Four wheels let a bed's seat carriage roll about 140 mm along two steel tracks, 40 mm wide with 5 mm corner radii. Each turns on a 10 mm axle fixed in a post, whose face stands 5 mm outside the track's outer side. A shim ring on the axle, 0.5 mm thick and 16 mm across, keeps the wheel off the post. A steel stub lies 27 mm from the axle's centre, and a sill 55 mm above the track. The wheel must keep the carriage on line and carry 1,400 N, often standing still for hours, at 10 to 40 °C. Only the weight of an empty backrest pushes the carriage home, so it has to roll very freely, and quietly. 16,000 wheels a year.

Free rolling calls for ball bearings: two 6200, one in each end of a 29 mm wide wheel. The body is acetal, which is quiet on steel. Its seats are bored to 29.85 mm for the 30 mm bearings; at 40 °C they grow by less than 0.1 mm, so they should still grip, which is to be tested. The 24 mm bore between them leaves a 3 mm shoulder behind each bearing.

The tread has a 22 mm radius. About 19.5 mm of it bears on the track's flat, so the contact pressure is √(1,400 x 3,140 / (π x 19.5 x 22)) = 57 MPa. That is high for hours at rest and needs a test.

A flange 3.5 mm thick guides the wheel. Its 26 mm radius hangs 4 mm beside the track and passes the stub by 1 mm. Turning from bar keeps tread and seats true, where a moulding this thick would sink.

The part in FreeCAD (millimetres):

```python
"""Wheel."""

import FreeCAD as App
import Part
from FreeCAD import Vector

WHEEL_R = 22
WHEEL_W = 29
FLANGE_R = 26
FLANGE_T = 3.5
WHEEL_BORE = 24
BEARING = (10, 30, 9)
BEARING_FIT = 0.15  # still tight at 40 C, where the acetal seat has grown 0.09

piece = Part.makeCylinder(WHEEL_R, WHEEL_W)
piece = piece.fuse(Part.makeCylinder(FLANGE_R, FLANGE_T))
piece = piece.cut(Part.makeCylinder(WHEEL_BORE / 2, WHEEL_W))
for z in (0, WHEEL_W - BEARING[2]):  # seats for 6200 bearings
    seat = Part.makeCylinder((BEARING[1] - BEARING_FIT) / 2, BEARING[2], Vector(0, 0, z))
    piece = piece.cut(seat)

result = piece.removeSplitter()
Part.show(result)
```
